- What it does: closes the front of a robot's wrist round the turning tool flange, and holds that flange's lip seal.
- Datum: the front face of the wrist's nose, 67 mm across.
- The nose has an M62 × 1 internal thread, 7.5 mm deep, which leaves a wall of 2.5 mm.
- The tool flange is 40 mm in diameter and ends 11 mm ahead of the face. Its front 5 mm must stay free for the gripper's pilot bore.
- Behind it the reducer's output, 43 mm in diameter, ends 3 mm behind the face.
- Lip seal: 40 × 48 × 4 mm.
- The wrist swings between cheeks 70 mm apart.
- IP67 at the joint with the nose; alcohol and peroxide wipes.
- Must come off for a new seal, with a hand tool.
- 300 a year.

The seal needs 4 mm of depth, and the gripper leaves 6 mm ahead of the nose. The ring therefore ends at 6 mm, and the seal fits flush in a 48 mm seat. A web 3 mm thick, bored to 44.5 mm, stops the seal and clears the turning flange.

It screws into the nose, whose 2.5 mm wall is too thin for a ring of screws. A shoulder lands on the nose's face and sets the position. Round it lies a gap 1 mm wide for an O-ring of 1.2 mm cord, which is squeezed by 17% whatever the tightening torque.

Behind the face the bore opens to 56 mm, well clear of the 43 mm output.

Four half-round notches in the rim, 3.5 mm deep, take a pin spanner. The material is 316 stainless, turned and left bare, because it is wiped daily.

The model, in FreeCAD:

```python
"""End ring. x runs forward along the tool flange's axis; the nose's front face lies at x = 79."""

import math
import FreeCAD as App
import Part
from FreeCAD import Vector


def ring(pcd, count, start=0):
    """Evenly spaced spots on a bolt circle."""
    return [polar(pcd / 2, start + 360 * k / count) for k in range(count)]


def polar(radius, angle):
    return (radius * math.cos(math.radians(angle)), radius * math.sin(math.radians(angle)))


SEAL_6 = (40, 48, 4)
NOSE = 67
NOSE_X = (47, 52, 79)
NOSE_THREAD = (62, 1, 72)
END_RING_X = (80, 85)
END_RING_NECK = 63.6
END_RING_BORE = 44.5
NOTCH = 7.938


def turned(outline):
    """Revolves an outline of (diameter, coordinate along the axis) about the x axis."""
    points = [Vector(x, d / 2, 0) for d, x in outline]
    section = Part.Face(Part.makePolygon(points + points[:1]))
    return section.revolve(Vector(0, 0, 0), Vector(1, 0, 0), 360)


END_RING_OUTLINE = [(NOSE_THREAD[0] - 1.4, NOSE_THREAD[2]), (NOSE_THREAD[0], NOSE_THREAD[2] + 0.7), (NOSE_THREAD[0], NOSE_X[2] - 2), (NOSE_THREAD[0] - 1.6, NOSE_X[2] - 2), (NOSE_THREAD[0] - 1.6, NOSE_X[2]),
                    (END_RING_NECK, NOSE_X[2]), (END_RING_NECK, END_RING_X[0]), (NOSE, END_RING_X[0]), (NOSE, END_RING_X[1] - 0.5), (NOSE - 1, END_RING_X[1]), (SEAL_6[1] + 1, END_RING_X[1]),
                    (SEAL_6[1], END_RING_X[1] - 0.5), (SEAL_6[1], END_RING_X[1] - SEAL_6[2]), (END_RING_BORE, END_RING_X[1] - SEAL_6[2]), (END_RING_BORE, NOSE_X[2] - 1),
                    (NOSE_THREAD[0] - 6, NOSE_X[2] - 1), (NOSE_THREAD[0] - 6, NOSE_THREAD[2])]
NOTCHES, NOTCH_DEPTH = ring(NOSE, 4), 3.5

end_ring = turned(END_RING_OUTLINE)
for y, z in NOTCHES:  # for a pin spanner
    end_ring = end_ring.cut(Part.makeCylinder(NOTCH / 2, NOTCH_DEPTH, Vector(END_RING_X[1], y, z), Vector(-1, 0, 0)))

result = end_ring
Part.show(result)
```
